The back of a wheeled steel cabinet, 150 a year, closes the space between two side panels whose inner rims stand 628 mm apart and have corners of 50 mm radius. Heights are from the cabinet's underside, depths from its rear face. The floor's edge lies 58 mm deep at height 0 to 4 mm, the deck's 54 mm deep with its top at 668 mm, and both are welded to this piece. Each side panel has M6 bosses 15 mm deep at heights 158 and 588 mm, bolted from inside. A hinged door needs an opening 556 mm wide from 190 to 578 mm, and below it a 25 mm mains lead and a work clamp, 26 mm thick and 110 mm wide, must pass. The skin carries the door and takes knocks in a workshop.

At this volume a press tool doesn't pay, so the shell is one laser-cut sheet of 2 mm DC01, a grade that rolls and folds well.

Top and bottom are rolled to 50 mm radius to follow the side panels, and run on inward to the deck and the floor, where they are welded. The back then has no seam at its corners.

The door's opening leaves 36 mm of skin at each side. That strip would be weak alone, so both sides are folded in by 26 mm. The same flanges take the panel bolts, in 9 mm holes that give an M6 bolt 1.5 mm of play each way for welding errors.

A fold can't run into a rolled corner. The flanges therefore stop 8 mm short of the curves, with relief slots at their ends.

The lower opening is 70 mm high, enough for the clamp lying flat, and 418 mm wide. It leaves a 37 mm web under the door. On a bare edge of 2 mm sheet the mains lead and the clamp's lead can chafe through their insulation. A push-on rubber edge trim with a steel core, for 2 mm sheet and 0.93 m long, therefore goes all round it once the cabinet is welded and coated, before any lead goes through; the clamp still passes. The opening's corners have 25 mm radius, since the trim would kink and lift off at tight ones.

The part in CadQuery (millimetres):

```python
"""Rear shell. Drawn on the rear wall, with z = 0 on its outer face. y is the height above the ground; the cabinet's underside is at y = 182."""

import math

import cadquery as cq

HALF_W, HALF_L, BOTTOM, DECK = 328, 542, 182, 850
SKIN = 2
CORNER = 50
RIM = 14
SHELL_HALF, FOLD = HALF_W - RIM, 2 * SKIN  # FOLD: the outer radius of every fold in the skin
FLOOR_HALF = 484
DECK_END = HALF_L - CORNER - 4
PANEL_HOLE = 9
SHELL_RETURN, SHELL_BOLT_INSET, SHELL_BOLTS = 26, 15, (340, 770)  # the heights of the bolts
DOOR_CORNER = 25
DOOR_HALF, DOOR_SILL, DOOR_LINTEL = 278, 372, 760
LEAD_OPENING, LEAD_OPENING_Z, LEAD_CORNER = (418, 70), 300, 25  # a push-on edge trim follows these corners without a kink


def opening(width, height, y, radius):
    """A cutter for a rounded opening in the rear wall."""
    return (
        cq.Workplane("XY")
        .center(0, y)
        .rect(width, height)
        .extrude(-SKIN)
        .edges("|Z")
        .fillet(radius)
    )


# The skin, with its rolled ends
skin = (
    cq.Workplane("YZ")
    .moveTo(DECK, DECK_END - HALF_L)
    .lineTo(DECK, -CORNER)
    .tangentArcPoint((DECK - CORNER, 0), relative=False)
    .lineTo(BOTTOM + CORNER, 0)
    .tangentArcPoint((BOTTOM, -CORNER), relative=False)
    .lineTo(BOTTOM, FLOOR_HALF - HALF_L)
    .lineTo(BOTTOM + SKIN, FLOOR_HALF - HALF_L)
    .lineTo(BOTTOM + SKIN, -CORNER)
    .tangentArcPoint((BOTTOM + CORNER, -SKIN), relative=False)
    .lineTo(DECK - CORNER, -SKIN)
    .tangentArcPoint((DECK - SKIN, -CORNER), relative=False)
    .lineTo(DECK - SKIN, DECK_END - HALF_L)
    .close()
    .extrude(SHELL_HALF, both=True)
)
skin = skin.cut(
    opening(2 * DOOR_HALF, DOOR_LINTEL - DOOR_SILL, (DOOR_SILL + DOOR_LINTEL) / 2, DOOR_CORNER)
).cut(opening(*LEAD_OPENING, LEAD_OPENING_Z, LEAD_CORNER))

# The two sides of the shell, between its rolled ends
FOLD_LOW, FOLD_HIGH = BOTTOM + CORNER + 8, DECK - CORNER - 8
FOLD_LENGTH = FOLD_HIGH - FOLD_LOW
BEND = SHELL_HALF - FOLD  # the bend begins here

relief = (
    cq.Workplane("XY")
    .center(BEND + (FOLD + 1) / 2, (FOLD_LOW + FOLD_HIGH) / 2)
    .rect(FOLD + 1, FOLD_LENGTH + 2 * SKIN)
    .extrude(-SKIN)
)
relief_ends = (
    cq.Workplane("XY")
    .pushPoints([(BEND, FOLD_LOW - SKIN / 2), (BEND, FOLD_HIGH + SKIN / 2)])
    .slot2D(2 * SKIN, SKIN)
    .extrude(-SKIN)
)

c = math.sqrt(0.5)
inner = FOLD - SKIN
flange = (
    cq.Workplane("XZ", origin=(BEND, FOLD_HIGH, 0))
    .moveTo(0, 0)
    .threePointArc((FOLD * c, FOLD * c - FOLD), (FOLD, -FOLD))
    .lineTo(FOLD, -SHELL_RETURN)
    .lineTo(inner, -SHELL_RETURN)
    .lineTo(inner, -FOLD)
    .threePointArc((inner * c, inner * c - FOLD), (0, -SKIN))
    .close()
    .extrude(FOLD_LENGTH)
)

for cutter in (relief, relief_ends):
    skin = skin.cut(cutter).cut(cutter.mirror("YZ"))
shell = skin.union(flange).union(flange.mirror("YZ"))

# Bolt holes through both flanges
bolts = (
    cq.Workplane("YZ")
    .pushPoints([(z, -SHELL_BOLT_INSET) for z in SHELL_BOLTS])
    .circle(PANEL_HOLE / 2)
    .extrude(SHELL_HALF + 1, both=True)
)

result = shell.cut(bolts)
```
